Upper housing of a round table-top pump unit. Datum: centre of the unit's underside, z up, sizes in mm.

- Base: rim 106.2 across at z = 25, with a lip 104.2 across and 2 high.
- Four thread-forming screws, 2.9 × 9.5, come up from z = 31.7 at (−34, ±30), (34, −30) and (31.5, 32.5). The base's towers end in cups 6.3 across, with their floors at z = 34.
- Circuit board, 94 across, with notches 7.2 across centred on the four screws above, top at z = 44.6; three 2.2 screws on radius 43.8 at 15°, 165° and 270°.
- Face window, 84 across and 2 thick, on 0.5 tape.
- Hose socket at +y, z = 36: M10 body with upright flats 9 apart, flange 14 across, inner nut 12 across flats. It pulls outward with 50 N.
- Signal jack, 6 thread, at 112°, z = 36.
- Room: 125 across, up to z = 65.
- 30,000 a year.

The shell carries board, window and hose socket, and closes onto the base from above. I mould it in ABS with a 2.3 mm wall and 1° of draft, so the core leaves downward. A slide forms the socket's hole; the jack's 6.2 mm hole is drilled afterwards.

Four 6 mm posts drop into the base's cups. One screw is off the pattern, so the shell seats one way only. The screws reach 7.2 mm into cored pilots of 2.1 to 2.4 mm, which need no drilling.

A curved wall would give the hose socket only line contact. I sink a flat 14.4 mm seat outside and add a flat pad inside, with 2.4 mm between them, so flange and nut both bear fully, and the nut passes the 50 N pull into the wall. The hole has flats 9.3 mm apart, which stop the socket from turning.

The window's recess is 84.5 mm across. Its ledge is 1.75 mm wide and lies 2.5 mm down, so window and tape finish flush with the top.

CAD program (CadQuery, mm):

```python
"""Shell."""

import math
import cadquery as cq

WALL, DRAFT = 2.3, 1
SHELL_R, SPLIT, TOP, RIM = 53.5, 25, 56, 8
STEP_R, STEP_H, STEP_PLAY = 52.1, 2, 0.4  # the base's lip, inside the shell
LENS_R, LENS_T, LENS_TAPE, LENS_PLAY, LEDGE_R = 42, 2, 0.5, 0.25, 40.5
DECK = TOP - LENS_T - LENS_TAPE
PORT_Z, AIR_ANGLE, JACK_ANGLE = 36, 90, 112
CASE_SCREWS = [(-34, -30), (-34, 30), (34, -30), (31.5, 32.5)]  # one is offset, so that the shell seats one way only
POST_D = 6
BOARD_Z = 43
BOARD_T = 1.6
BOARD_SCREWS = [(43.8 * math.cos(math.radians(a)), 43.8 * math.sin(math.radians(a))) for a in (15, 165, 270)]
TOWER_TOP = BOARD_Z - 9
AIR_THREAD, AIR_FLATS, AIR_PLAY, JACK_HOLE = 10, 9, 0.3, 6.2  # the socket has two flats, in a hole of the same shape
PORT_FLAT, PORT_SINK, PORT_WALL, PORT_PAD = 14.4, 0.5, 2.4, 16  # flat seats for the socket's flange and its nut
PILOT, CASE_PILOT = 1.7, 2.3  # for 2.2 and 2.9 screws


def port(angle):
    """A frame on the shell's outside, y outward."""
    return cq.Location((0, 0, 0), (0, 0, 1), angle - 90) * cq.Location((0, SHELL_R - 0.4, PORT_Z))


AIR_PORT = port(AIR_ANGLE) * cq.Location((0, -PORT_SINK, 0))


def air_hole(long):
    """The shell's hole for the air socket, along Y."""
    outline = (
        cq.Sketch()
        .circle((AIR_THREAD + AIR_PLAY) / 2)
        .rect(AIR_FLATS + AIR_PLAY, 2 * AIR_THREAD, mode="i")
    )
    return cq.Workplane("XZ").placeSketch(outline).extrude(long, both=True)


def post(x, y, z0, z1, d):
    """A boss or a cored hole that is d across at z1 and widens toward z0 by its draft."""
    wide = d / 2 + abs(z1 - z0) * 0.0095
    return cq.Solid.makeCone(wide, d / 2, abs(z1 - z0), cq.Vector(x, y, z0), cq.Vector(0, 0, z1 - z0))


def shell_body(inset):
    lean = math.tan(math.radians(DRAFT)) * (TOP - SPLIT)
    cone = cq.Solid.makeCone(SHELL_R - inset, SHELL_R - lean - inset, TOP - SPLIT - inset, cq.Vector(0, 0, SPLIT))
    return cq.Workplane(obj=cone).edges(">Z").fillet(RIM - inset)


def nut_pad():
    """A flat on the inside of the wall, square to the air socket where its nut bears, and drafted from there up to the rim."""
    rows = [(z, -PORT_WALL - 0.01 * max(z - PORT_PAD / 2, 0), PORT_PAD + 0.02 * z) for z in (-PORT_PAD / 2, PORT_PAD / 2, TOP - PORT_Z)]
    wires = [
        cq.Wire.makePolygon([(-w / 2, y, z), (w / 2, y, z), (w / 2, 1, z), (-w / 2, 1, z)], close=True)
        for z, y, w in rows
    ]
    pad = cq.Solid.makeLoft(wires, True).moved(AIR_PORT)
    return cq.Workplane(obj=pad).intersect(shell_body(WALL / 2))


drilled = True

shell = shell_body(0).cut(shell_body(WALL)).union(nut_pad())
shell = shell.union(post(0, 0, TOP - 1, DECK - WALL, 2 * (LENS_R + LENS_PLAY + WALL)))
for x, y in CASE_SCREWS:
    shell = (
        shell.union(post(x, y, TOP - 1.5, TOWER_TOP, POST_D))
        .cut(post(x, y, TOWER_TOP, DECK - WALL, CASE_PILOT - 0.2))
        .cut(cq.Solid.makeCone(CASE_PILOT / 2 + 0.5, CASE_PILOT / 2 - 0.1, 0.8, cq.Vector(x, y, TOWER_TOP)))
    )
for x, y in BOARD_SCREWS:
    shell = (
        shell.union(post(x, y, TOP - 1.5, BOARD_Z + BOARD_T, 4.6))
        .cut(post(x, y, BOARD_Z + BOARD_T, DECK - WALL, PILOT))
    )

deck = cq.Workplane("XY", origin=(0, 0, DECK))
shell = shell.cut(deck.circle(LENS_R + LENS_PLAY).extrude(3))
shell = shell.cut(deck.circle(LEDGE_R).extrude(4, both=True))
shell = shell.cut(cq.Workplane("XY", origin=(0, 0, SPLIT)).circle(STEP_R + STEP_PLAY).extrude(STEP_H + 0.2))

shell = shell.cut(air_hole(PORT_WALL + 1).val().moved(AIR_PORT))
shell = shell.cut(cq.Workplane("XZ").circle(PORT_FLAT / 2).extrude(-2).val().moved(AIR_PORT))
if drilled:
    jack_hole = cq.Workplane("XZ").circle(JACK_HOLE / 2).extrude(3, both=True)
    shell = shell.cut(jack_hole.val().moved(port(JACK_ANGLE)))

result = shell
```
